The control gear of our screen printer sits on a 2 mm steel plate, 1,118 x 788, low in the welded base. I need the bearers under it: three per machine, 18 a year.

Each bearer crosses between two side rails of 40 mm square steel tube, whose facing sides are 792 apart. The bearers stand 445 apart. Their tops must be flush with the rails' tops, so that the plate can be lifted a little and slid out over a rail. Nothing may hang below the rails.

Measured from mid-span, the plate has a 5.5 mm screw hole 360 to each side, on the bearer's centreline. The screws are M4 and go in from above, with no access from below.

Plate and gear weigh about 21 kg. Allow 130 N of that on one bearer, plus 300 N at mid-span from someone leaning in. Indoors, painted with the base.

The bearer fills a gap of 792 mm, flush above and within the rails below. The 40 mm square section of the rails does both, so I saw it from the same S235 tube, with a 2 mm wall, and weld it in.

Strength is not critical. The bending moment is 300 x 792/4 + 130 x 792/8 = 72 N m. On a section modulus of about 3,540 mm³ that is 20 MPa. The leaning load bends the tube by 0.2 mm. A flat bar would also carry the plate, but it would need packing to come flush.

A 2 mm wall is thin for an M4 thread and nobody can hold a nut inside. So the top wall gets two 6 mm holes for blind rivet nuts, 360 either side of the middle. That leaves 36 mm to each end, clear of the weld.

CAD program (FreeCAD, mm):

```python
"""Tray tube. It lies along Z, with mid-span at the origin; its top wall faces +Y."""

import FreeCAD as App
import Part
from FreeCAD import Vector

FRONT = Vector(0, -1, 0)
rivet_nut_d = 6

tube, tube_wall, tube_r = 40, 2, 3
leg_dy = 416
tray_screw_y = 360


def rounded(w, h, r, length):
    """A bar along Z with rounded corners, centred on the origin."""
    bar = Part.makeBox(w, h, length, Vector(-w / 2, -h / 2, -length / 2))
    return bar.makeFillet(r, [e for e in bar.Edges if e.BoundBox.ZLength > length / 2])


def square_tube(length):
    outside = rounded(tube, tube, tube_r, length)
    inside = rounded(tube - 2 * tube_wall, tube - 2 * tube_wall, tube_r - tube_wall, length)
    return outside.cut(inside)


rail = square_tube(2 * leg_dy - tube)
for z in (-tray_screw_y, tray_screw_y):
    rail = rail.cut(Part.makeCylinder(rivet_nut_d / 2, tube_wall, Vector(0, tube / 2, z), FRONT))

result = rail
Part.show(result)
```
